Three air cylinders press a long bar on furniture panels, and this part hangs each cylinder from a steel beam. Taking the cylinder's axis as datum, the beam's flat underside ends 45 mm in front, with M6 threads 52 and 78 mm in front and 40 mm to each side; the cylinder's rear face, 48 × 112 mm, has M6 threads 15 mm to each side and 48 mm front and back. A round rack that keeps the bar level runs in a bush of 19 mm outside diameter, 33.5 mm to the right on two cylinders and to the left on the third, and its shaft's bearing block stands above on M5 screws 8 and 40 mm behind. The cylinder pushes up with 482 N and the bearing, 24 mm behind, with up to 965 N. Yearly need: 360.

Everything to be joined lies on two parallel faces, so a flat plate does the job: 104 × 150 × 15 mm, milled from 6061-T6 and anodised. It reaches 60 mm behind the cylinder's axis, enough for the bearing block's screws.

The load hangs out beyond the beam. Where the beam's flat ends, the moment is 482 × 45 + 965 × 69 = 88 N m. Less the cylinder's screw holes, the section there has about 3,150 mm³, which makes 28 MPa. The screws farthest forward take about 1,280 N each.

The cylinder's screws are counterbored from above, because the beam covers two of them; the cylinder is therefore bolted on before the plate goes up. Bush seats are reamed on both sides although only one is used, so one piece fits all three places. The M5 threads go right through the 15 mm.

CAD program (FreeCAD, mm):

```python
"""Bar bracket, as it hangs: its top is on z = 0, y runs toward the back, and the cylinder's axis is at x = 0, y = 356."""

import FreeCAD as App
import Part
from FreeCAD import Vector

DOWN = Vector(0, 0, -1)


def both(half, middle=0):
    return middle - half, middle + half


def grid(xs, ys):
    """Every point on z = 0 that the given coordinates make."""
    return [Vector(x, y, 0) for x in xs for y in ys]


def moved(points, x=0, y=0, z=0):
    return [p + Vector(x, y, z) for p in points]


CLEAR = {3: 3.4, 4: 4.5, 5: 5.5, 6: 6.6, 8: 9, 10: 11}
COUNTERBORE = {4: (8, 4.5), 5: (9.5, 5.5), 6: (11, 6.5), 8: (14.5, 8.5)}  # diameter and depth for ISO 4762 heads
MODULE = 1.5
BAR_SCREW = 6
BAR_REAR = grid(both(15), both(48))
BAR_Y = 356
BRACKET_HALF, BRACKET_Y, BRACKET_T, BRACKET_SCREWS = 52, (266, 416), 15, grid(both(40), (278, 304))
ROUND_RACK_D = 15
ROUND_RACK_X = 33.5
BUSH_D = 19
BUSH_SEATS = grid(both(ROUND_RACK_X), (BAR_Y,))
TIMING_TEETH = 24
TIMING_R = MODULE * TIMING_TEETH / 2
TIMING_Y = BAR_Y + ROUND_RACK_D / 2 - MODULE + TIMING_R
SHAFT_BLOCK_SCREWS = grid((0,), both(16))


def holes(points, way, d, depth):
    return [Part.makeCylinder(d / 2, depth, p, way) for p in points]


def counterbores(points, way, m, depth):
    return holes(points, way, CLEAR[m], depth) + holes(points, way, *COUNTERBORE[m])


def slab(xs, ys, thickness, radius):
    """A rectangle between limits, with round corners and its top on z = 0."""
    box = Part.makeBox(xs[1] - xs[0], ys[1] - ys[0], thickness, Vector(xs[0], ys[0], -thickness))
    corners = [e for e in box.Edges if e.BoundBox.ZLength > thickness / 2]
    return box.makeFillet(radius, corners)


bracket = slab(both(BRACKET_HALF), BRACKET_Y, BRACKET_T, 4)
cuts = holes(BRACKET_SCREWS, DOWN, CLEAR[6], BRACKET_T)
cuts += counterbores(moved(BAR_REAR, y=BAR_Y), DOWN, BAR_SCREW, BRACKET_T)
cuts += holes(BUSH_SEATS, DOWN, BUSH_D, BRACKET_T)  # a rack's bush goes in one of them
cuts += holes(moved(SHAFT_BLOCK_SCREWS, y=TIMING_Y), DOWN, 5, BRACKET_T)

result = bracket.cut(cuts).removeSplitter()
Part.show(result)
```
